Design the distance piece that ties together the two plates between which a robot's track wheels run. Three stand on each side of the robot. They set the gap and also keep the plates from shifting against each other, so that the wheel bearings stay in line.

- Datum: the inner plate's outer face. It has an 8 mm H7 seat, 2 mm deep, with an M4 countersunk screw coming through from behind.
- The outer plate's inner face is at 37 mm. That plate is 3 mm thick with an 8 mm H7 through hole, and an M4 screw with a 12 mm washer closes it from outside.
- Room: at most 18 mm across, since the idler wheel passes close by.
- The side of the robot carries 123 N, shared with two axles.
- Dry indoor use, 1,800 a year.

Two jobs, spacing and doweling, go into one turned piece. The 12 mm body is 37 mm long between its shoulders and sets the gap. A 7.98 mm spigot at each end fits the 8 mm holes with 0.02 mm of play and stops the plates from sliding.

Each spigot ends 0.3 mm short: 1.7 mm long in the 2 mm seat, and 2.7 mm in the 3 mm plate. So the screws always clamp on the shoulders.

Both ends are tapped M4, with 11 mm of thread. The load is light, so aluminium 6061-T6 is enough, and it turns quickly at 1,800 a year. At 12 mm the body stays well inside the 18 mm allowed and leaves a 2 mm shoulder all round. Chamfers of 0.3 and 0.5 mm lead the spigots into their holes. The finish is blue anodising.

CAD program (CadQuery, mm):

```python
"""Post."""

import math
import cadquery as cq

EDGE, SMALL_EDGE = 0.5, 0.3  # lead-in chamfers
HULL_W = 204
SIDE_X = HULL_W / 2
SIDE_T = 5
OUTER_X, OUTER_T = 144, 3
POST_D, POST_L = 12, OUTER_X - SIDE_X - SIDE_T
PIN_HOLE, PIN_PLAY, PIN_SEAT = 8, 0.02, 2  # H7/f7: posts and road axles are spigoted into both plates and so dowel them together
END_GAP = 0.3  # each spigot ends this much short, so that the screws clamp the plates against the shoulders
END_THREAD, END_HOLE = 11, 13  # M4
CENTRE_D, TAPPED_CENTRE_D, CENTRE_ANGLE = 3, 5, 60  # centre holes


def turned(profile):
    """Round piece from the (diameter, z) corners of its half section, revolved about z."""
    return (
        cq.Workplane("XZ")
        .polyline([(d / 2, z) for d, z in profile])
        .close()
        .revolve(360, (0, 0, 0), (0, 1, 0))
    )


def centre_depth(d):
    return d / 2 / math.tan(math.radians(CENTRE_ANGLE / 2))


def post_profile(length):
    """(diameter, z) from the side plate's outer face: a spigot, a body of that length, and a pin that ends in the outer plate."""
    d, start, end = PIN_HOLE - PIN_PLAY, END_GAP - PIN_SEAT, POST_L + OUTER_T - END_GAP
    return [(d - 2 * SMALL_EDGE, start), (d, start + SMALL_EDGE), (d, 0), (POST_D, 0), (POST_D, length), (d, length), (d, end - EDGE), (d - 2 * EDGE, end)]


profile = post_profile(POST_L)
both_ends = True

start, end, near = profile[0][1], profile[-1][1], TAPPED_CENTRE_D if both_ends else CENTRE_D
body = turned([(0, start + centre_depth(near)), (near, start), *profile, (TAPPED_CENTRE_D, end), (0, end - centre_depth(TAPPED_CENTRE_D))])
for face in ("<Z", ">Z") if both_ends else (">Z",):
    body = body.faces(face).workplane().hole(4, END_THREAD)
    body = body.faces(face).workplane().hole(3.3, END_HOLE)

result = body
```
